- Fixes a light carrying frame to a robot's tool flange.
- The flange follows ISO 9409-1-160-6-M10: 200 mm across, a centring recess of 100 H7 that is 6 deep, and six M10 threads, 18 deep, on a 160 mm circle.
- Datum: the flange's face and axis. A locating pin stands 80 mm from the axis, midway between two threads. Its head is 12 mm wide and 12 high, relieved toward the axis.
- On the other side stands the frame's post, a 60 mm square aluminium tube with a 4 mm wall, on the axis.
- Frame and rack together weigh 41 kg, centred about 280 mm from the flange, and are held at any tilt.
- The tool is changed by hand and must return to its place.
- 1,000 a year.

Held sideways, the frame bends the joint with 41 × 9.81 × 0.28 = 113 N m, which six M10 screws carry easily. What counts is a true seat and a good weld to the post. The disc is turned from 6061-T6, the same family as the post, so the two weld together.

A spigot of 99.94 mm, 5 high, enters the flange's recess without touching its floor, and centres the tool. The pin then only has to stop it turning. Its relieved head fits a reamed 12 mm hole at 80 mm radius and does not fight the spigot.

The disc is 196 mm across, just inside the flange's rim. At 18 mm thick it lets an M10 × 35 screw engage 17 mm of the flange's 18. The six holes are 11 mm wide, so the screws only clamp. Their heads stay well clear of the post in the middle.

CAD program (CadQuery, mm):

```python
"""Tool disc. z = 0 is the spigot's free end; the flange's face lies at z = 5, and z points away from the flange."""

import cadquery as cq

CLEARANCE = {3: 3.4, 4: 4.5, 5: 5.5, 6: 6.6, 8: 9, 10: 11, 12: 13.5, 16: 17.5, 20: 22}
LEAD_IN = 0.5
PLAY = 0.06
DIAMOND_HEAD = (12, 12)

FLANGE_D = 200
FLANGE_CIRCLE = 160
FLANGE_PILOT = 100
DISC_HEIGHT = 18

spigot = cq.Workplane("XY").circle((FLANGE_PILOT - PLAY) / 2).extrude(5).faces("<Z").edges().chamfer(LEAD_IN)

disc = (
    cq.Workplane("XY", origin=(0, 0, 5))
    .circle((FLANGE_D - 4) / 2)
    .extrude(DISC_HEIGHT)
    .edges("%CIRCLE")
    .chamfer(LEAD_IN)
)

result = (
    disc.union(spigot)
    # screws
    .faces(">Z").workplane(origin=(0, 0, 0))
    .polarArray(FLANGE_CIRCLE / 2, 30, 360, 6)
    .hole(CLEARANCE[10])
    # dowel
    .faces(">Z").workplane(origin=(0, 0, 0))
    .pushPoints([(FLANGE_CIRCLE / 2, 0)])
    .hole(DIAMOND_HEAD[0])
)
```
